The surgeon's touch screen sits at the end of a swinging arm, on a short shaft that keeps it upright. Please design what joins the two. One per machine, 250 a year.

Datum is the shaft's axis; y to the rear, z up.
- The shaft ends in a flange 48 across with four M5 threads on a 38 circle, at y ±19 and at z ±19.
- The display weighs 1.9 kg. Its centre is at y 68, z 241, with M4 threads on a rectangle 340 by 206. Its back lies in the same plane as the flange's face.
- A plastic cover lies 6 behind that plane. Within 75 of the axis it bulges out to 31 behind it, which leaves room for screw heads and the lead. The display's screws pass through it too. It also needs an M4 fixing at y 15, z −38.
- The display's lead comes out through the shaft's middle, on the cover's side, and must get back to the display near z 62.
- The cover's inside leaves y −120 to 255, up to z 360.

Allow for a 50 N push at the top edge.

Flange and display share one plane, so a flat plate joins them without a bend. The 6 mm up to the cover sets its thickness, and the cover then rests on it when the display's screws are tightened.

I cut it by laser from aluminium sheet. A panel of 360 by 226 carries the display's four screws, and a neck 110 wide runs down to the shaft. The neck is the weak place. Pushed with 50 N at the top, it sees 50 × 0.35 = 17.5 N m at the upper shaft screw, whose hole leaves 104.5 mm: 17,500 / (104.5 × 6² / 6) = 28 MPa, a small part of what 6061-T6 takes.

Two windows lighten the panel. A strip 60 wide stays between them, in line with the neck.

A 9 mm hole at the shaft lets the lead through, and a 12 mm hole at z 62, with room for a grommet, brings it back. The M4 thread for the cover goes right through.

The part in CadQuery (millimetres):

```python
"""Screen plate. The origin is the machine's: the shaft's axis runs along x at y 105, z 1553, and the flange's face lies at x -80."""

import cadquery as cq

WALL = 3
DRUM_Y = 105
DRUM_Z = 995
ARM = 558  # from the arm's pivot to the shaft's axis
WRIST_PCD = 38
SCREEN_Y = (-20, 366)
SCREEN_Z = (1668, 1920)
SCREEN_X = (-96, -71)
SCREEN_PLATE_T = 6
CLEARANCE = {3: 3.4, 4: 4.5, 5: 5.5, 6: 6.6, 8: 9}


def grid(xs, ys):
    return [(x, y) for x in xs for y in ys]


def both(size, middle=0):
    return middle - size / 2, middle + size / 2


SCREEN_PLATE_X = (SCREEN_X[1] - WALL - SCREEN_PLATE_T, SCREEN_X[1] - WALL)
SCREEN_MID = (sum(SCREEN_Y) / 2, sum(SCREEN_Z) / 2)
WRIST_Z, SCREEN_LEAD_Z = DRUM_Z + ARM, DRUM_Z + ARM + 62
SMALL_LEAD_HOLE = 12


def slab(ys, zs, radius):
    """A rounded rectangle, as thick as the plate."""
    return (
        cq.Workplane("YZ", origin=(SCREEN_PLATE_X[0], sum(ys) / 2, sum(zs) / 2))
        .rect(ys[1] - ys[0], zs[1] - zs[0])
        .extrude(SCREEN_PLATE_T)
        .edges("|X")
        .fillet(radius)
    )


(y, z), (wide, high) = SCREEN_MID, (360, 226)
plate = slab(both(wide, y), both(high, z), 8).union(slab(both(110, DRUM_Y), (WRIST_Z - 55, z), 30))
for ys in ((y - 158, DRUM_Y - 30), (DRUM_Y + 30, y + 158)):
    plate = plate.cut(slab(ys, (z - 75, z + 92), 15))

plate = (
    plate.copyWorkplane(cq.Workplane("YZ", origin=(SCREEN_PLATE_X[1], 0, 0)))
    .pushPoints([(DRUM_Y, WRIST_Z)])
    .hole(9)
    # the display's lead
    .pushPoints([(DRUM_Y, SCREEN_LEAD_Z)])
    .hole(SMALL_LEAD_HOLE)
    # the display's screws
    .pushPoints(grid(both(340, y), both(206, z)))
    .hole(CLEARANCE[4])
    # the neck's M4 stud
    .pushPoints([(DRUM_Y + 15, WRIST_Z - 38)])
    .hole(4)
    # the carrier plate's screws, around the shaft
    .center(DRUM_Y, WRIST_Z)
    .polarArray(WRIST_PCD / 2, 0, 360, 4)
    .hole(CLEARANCE[5])
)

result = plate
```
